Design the short shaft that takes a toy gearbox's torque out to its track wheel. There are two per vehicle, 100,000 a year.

Distances run outward from the end of a blind plastic bearing in the gear case. That bearing is 3.2 mm in bore at its mouth, narrowing to 3.08 at its end, and 7.2 long. A plastic gear with a 7.6 mm hub sits from 7.35 to 13.8. A plastic extender, 10 across over most of its length, starts at 14.1 and can take the shaft as far as 24. Both must turn with the shaft and stay where they are put; their bores will follow your section. The shaft needs a positive stop in the gear, toward the bearing.

Normal torque is up to 0.22 N m at 63 rpm, and 0.52 N m when a hand forces the wheel. The shaft runs indoors with a little grease.

Torque has to pass between steel and two plastic bores, and a hexagon does that without pins or flats to mill. Drawn hexagon bar, 4 mm across flats, comes with the section finished, so it is only sawn to 23 mm and turned at its ends. Free-cutting steel suits the turning, and zinc protects it.

Forced by hand, the hexagon carries 520 N mm / (0.19 x 4 x 4 x 4 mm3) = 43 MPa in torsion, which is low for steel.

The turned journal is 3 mm across and 8.35 long, and runs in the case with 0.2 of play at the bearing's mouth, closing to 0.09 at the journal's tip. It ends 1.2 mm inside the gear, where its shoulder meets a floor in the gear: a positive stop. A 0.2 mm radius relieves that corner of stress; the gear's hole needs a 0.2 mm chamfer at the floor to clear it, or the shoulder stands off its stop. The shaft is pressed into the gear journal first, and the extender goes on from the other end. Both ends of the hexagon are chamfered to lead in, as is the journal's tip.

The model, in CadQuery:

```python
"""Output shaft. z = 0 is its inner end, 0.2 mm out from the end of the bearing, and z points outward.
LID_X, GEAR_X and SHAFT_X are counted from the vehicle's middle, where the bearing's end lies at 34.4."""

import math
import cadquery as cq

GEAR_FACES = (5, 2.8, 1.4, 1.4)
LID_X = 46.9
GEAR_GAP = 0.3
END_PLAY = 0.15
GEAR_X = [LID_X - END_PLAY - sum(GEAR_FACES[:k + 1]) - k * GEAR_GAP for k in range(4)]
SHAFT_AF, SHAFT_X, SHAFT_L, SHAFT_JOURNAL, SHAFT_SEAT = 4, 34.6, 23, 3, 1.2  # its shoulder stops this deep in the output gear
SHAFT_JOURNAL_L = GEAR_X[0] + SHAFT_SEAT - SHAFT_X

journal, corner = SHAFT_JOURNAL / 2, SHAFT_AF / 2 + 0.5
turned = (
    cq.Workplane("XZ")
    .lineTo(journal - 0.3, 0)
    .lineTo(journal, 0.3)
    .lineTo(journal, SHAFT_JOURNAL_L - 0.2)
    .tangentArcPoint((0.2, 0.2))
    .lineTo(corner - 0.6, SHAFT_JOURNAL_L)
    .lineTo(corner, SHAFT_JOURNAL_L + 0.6)
    .lineTo(corner, SHAFT_L - 0.8)
    .lineTo(corner - 0.8, SHAFT_L)
    .lineTo(0, SHAFT_L)
    .close()
    .revolve(360, (0, 0, 0), (0, 1, 0))
)
shaft = (
    cq.Workplane("XY")
    .polygon(6, 2 * SHAFT_AF / math.sqrt(3))
    .extrude(SHAFT_L)
    .intersect(turned)
)

result = shaft
```
